Three servo cables and one welding return cable plug into the column of a positioner near the floor. This part carries their sockets and closes the opening behind them.

1. The opening is 104 mm wide and 100 mm high, its centre 100 mm above the floor. Four M5 threads surround it on 120 x 116 mm.
2. The column's face is flat over 148 mm. A floor plate ends 20 mm up, and an earth stud begins 174 mm up.
3. All four sockets have an M20 x 1.5 thread. Their collars are 28 mm across, the return's 32 mm. They come without nuts.
4. The sockets are wired outside the column, then go in with their wires.
5. People pull and kick the plugs. 60 a year.

Since the sockets bring no nuts, the panel has to hold their threads itself. In 6 mm S235 an M20 x 1.5 thread gets four full turns; thin sheet would give it one or two. The steel also takes a kick.

The outline is laser cut, 136 x 132 mm, so it laps the opening by 16 mm all round and stays on the flat of the column. The holes are then drilled and tapped.

I set the sockets in two rows, 64 mm apart sideways and 60 mm in height. That leaves about 30 mm between collars for fingers on a plug's ring. Their threads stand 10 mm inside the edge of the opening, so the wired panel goes in without catching. Four 5.5 mm holes take the screws.

The model, in FreeCAD:

```python
"""Column panel, drawn lying flat: y is the height above the floor, and z points out of the column."""

import FreeCAD as App
import Part
from FreeCAD import Vector

CLEAR = {3: 3.4, 4: 4.5, 5: 5.5, 6: 6.6, 8: 9, 10: 11, 12: 13.5, 16: 18}
COLUMN_SOCKETS = [(y, z) for z in (70, 130) for y in (-32, 32)]  # in the standing column's axes: y across its face, z up
COLUMN_WINDOW, PANEL_LAP, SOCKET_PANEL = (104, 100, 100), 16, 6  # width, height and level; the socket panel's overlap and thickness


def corners(w, h, x=0, y=0):
    return sorted({(x + i * w / 2, y + j * h / 2) for i in (-1, 1) for j in (-1, 1)})


def oblong(t, w, h, r, at):
    x, y = at
    box = Part.makeBox(w, h, t, Vector(x - w / 2, y - h / 2, 0))
    upright = [e for e in box.Edges if e.BoundBox.ZLength > t / 2]
    return box.makeFillet(r, upright)


def rounds(t, d, at):
    return [Part.makeCylinder(d / 2, t + 2, Vector(x, y, -1)) for x, y in at]


def panel_screws(window):
    w, h, level = window
    return corners(w + PANEL_LAP, h + PANEL_LAP, 0, level)


window = COLUMN_WINDOW
sockets = COLUMN_SOCKETS

w, h, level = window

panel = oblong(SOCKET_PANEL, w + 2 * PANEL_LAP, h + 2 * PANEL_LAP, 6, (0, level))
holes = rounds(SOCKET_PANEL, 20, sockets) + rounds(SOCKET_PANEL, CLEAR[5], panel_screws(window))

result = panel.cut(holes)
Part.show(result)
```
